Please close the top of a 400 W pump motor that works under 1.5 m of chlorinated water. Nothing may leak in, and most of the motor's heat must leave through your part.

Measure upward from the joint with the motor's base. The base offers a 106 mm flange with four M5 screws at 45° on a 47 mm radius, and a spigot 69.92 mm in diameter and 12 mm high, with an O-ring at 4 mm. The stator, 70 mm in diameter, sits from 19 to 37 mm; its windings, 65 mm across, stand out 5 mm more at each end. The upper bearing, a 608 (22 mm outside), lies from 46 to 53 mm and floats under a wave washer 1.2 mm high. The cable leaves upward through an M20 × 1.5 gland, 23 mm off the axis, with 9 mm of thread. 30 a year.

Water pressure is only 0.15 bar, so heat and fits decide this part. Aluminium 6061-T6 conducts well and is anodised against the water. Turning suits 30 pieces a year, and boring everything in one chucking keeps stator and bearing in line.

A single bore of 70.04 mm fits both spigot and stator. At 37 mm it steps in to 66.5 mm, which stops the stator and still clears its windings. The wall round the stator is 5 mm of solid metal, out to 80 mm, with water on its outside.

The top is 13 mm thick. That holds the gland's 9 mm of thread and a blind bearing pocket of 22.02 mm, 8.2 mm deep for bearing and washer. Between pocket and gland 2 mm of wall remain. The pocket doesn't break through, so the gland is the only opening in the top. The flange is 5 mm thick, and its screw heads clear the body.

The part in CadQuery (millimetres):

```python
"""Pump can. z = 0 lies 131 mm below the joint with the motor's base."""

import cadquery as cq

CLEAR = {3: 3.4, 4: 4.5, 5: 5.5, 6: 6.6, 8: 9, 10: 10.5}  # clearance holes
PUMP_WAVE = (17.8, 21.6, 1.2)
PUMP_SCREW_R = 47
PUMP_FLANGE = 106
CAN_D = 80
CAN_Z = (131, 190)
STATOR_Z = (150, 168)
GLAND_R = 23
PUMP_BEARINGS_Z = (133, 177)
GLAND_THREAD = (20, 1.5)

edge = 0.5
flange_top = CAN_Z[0] + 5
pocket_end = PUMP_BEARINGS_Z[1] + PUMP_WAVE[2] + 7

# stepped profiles as (z, diameter)
outside = [
    (CAN_Z[0], PUMP_FLANGE - 2 * edge),
    (CAN_Z[0] + edge, PUMP_FLANGE),
    (flange_top - edge, PUMP_FLANGE),
    (flange_top, PUMP_FLANGE - 2 * edge),
    (flange_top, CAN_D),
    (CAN_Z[1] - 3, CAN_D),
    (CAN_Z[1], CAN_D - 6),
]
bore = [
    (CAN_Z[0], 70.04 + 2 * edge),
    (CAN_Z[0] + edge, 70.04),
    (STATOR_Z[1], 70.04),
    (STATOR_Z[1], 66.5 + 2 * edge),
    (STATOR_Z[1] + edge, 66.5),
    (PUMP_BEARINGS_Z[1], 66.5),
    (PUMP_BEARINGS_Z[1], 22.02 + 2 * edge),
    (PUMP_BEARINGS_Z[1] + edge, 22.02),
    (pocket_end, 22.02),
    (pocket_end, 17),
    (pocket_end + 1, 17),
    (pocket_end + 1, 0),
    (CAN_Z[1], 0),
]

can = (
    cq.Workplane("XZ")
    .polyline([(d / 2, z) for z, d in outside + bore[::-1]])
    .close()
    .revolve(360, (0, 0, 0), (0, 1, 0))
)

# pump flange screws
can = (
    can.copyWorkplane(cq.Workplane("XY", origin=(0, 0, flange_top)))
    .polarArray(PUMP_SCREW_R, 45, 360, 4)
    .hole(CLEAR[5], 12)
)

# cable gland
can = (
    can.copyWorkplane(cq.Workplane("XY", origin=(0, 0, CAN_Z[1])))
    .pushPoints([(GLAND_R, 0)])
    .hole(GLAND_THREAD[0], 14)
)

result = can
```
